A tool chest's lid is held shut by a hook that turns in from the side. Please design the piece on the lid that it catches.

Measure back from the inner face of the lid's front wall, and up from the lid's lower edge. The hook is a 2 mm plate lying 16 to 18 mm back. It turns about an axis 21 mm below the edge, in the middle of the lid, and its inner edge is an arc of 33.5 mm radius. The chest's dust lip stands 9 to 12 mm back and 6 mm up; the lid comes down over it. The wall's hem fills the lowest 4.5 mm, and the lid's top is 31 mm up.

Someone may pull the locked lid with 200 N. One per chest, 20,000 a year.

The hook lies behind the dust lip, so the catch has to reach over it: a tongue on an upright leg. The leg is 20 mm high and lies on the wall, above the hem. The tongue's underside is 9 mm up, which clears the lip by 3 mm. It is 22 mm long and ends 4 mm behind the hook.

The tongue's top is 32 mm above the hook's axis. At its full width of 20 mm, the corners would be 33.5 mm from that axis and rub on the hook's arc. So it tapers from 6 mm out to 9 mm at the tip. Where the hook passes it is 13 mm wide at most, and the corners clear by 0.8 mm.

A 200 N pull acts 16 mm from the middle of the leg's thickness, and bends the leg's foot the most. On a section 20 mm wide and 2 mm thick that is 240 MPa, so I use S355. The piece is stamped in a progressive die, tumbled, welded to the lid and painted with it.

The part in CadQuery (millimetres):

```python
"""Striker. Takes the hook cam, at the lid's front.

x runs back from the inner face of the lid's front wall; z = 0 is the tongue's underside, 9 mm above the lid's lower edge.
"""

import cadquery as cq

HEAVY = 2
STRIKER_L = 22
STRIKER_W = 20
STRIKER_TIP = 9
STRIKER_H = 20


def symmetric(half):
    """A closed outline from its upper half."""
    return [(x, -y) for x, y in half] + half[::-1]


outline = (
    cq.Workplane("XY")
    .polyline(symmetric([(0, STRIKER_W / 2), (3 * HEAVY, STRIKER_W / 2), (STRIKER_L, STRIKER_TIP / 2)]))
    .close()
    .extrude(STRIKER_H)
    .edges("|Z and >X")
    .fillet(3)
)

striker = (
    cq.Workplane("XZ")
    .polyline([
        (0, STRIKER_H),
        (0, 0),
        (STRIKER_L, 0),
        (STRIKER_L, HEAVY),
        (HEAVY, HEAVY),
        (HEAVY, STRIKER_H),
    ])
    .close()
    .extrude(STRIKER_W / 2, both=True)
    .edges(cq.selectors.NearestToPointSelector((HEAVY, 0, HEAVY)))
    .fillet(HEAVY)
    .edges("<X and <Z")
    .fillet(2 * HEAVY)
    .intersect(outline)
)

result = striker
```
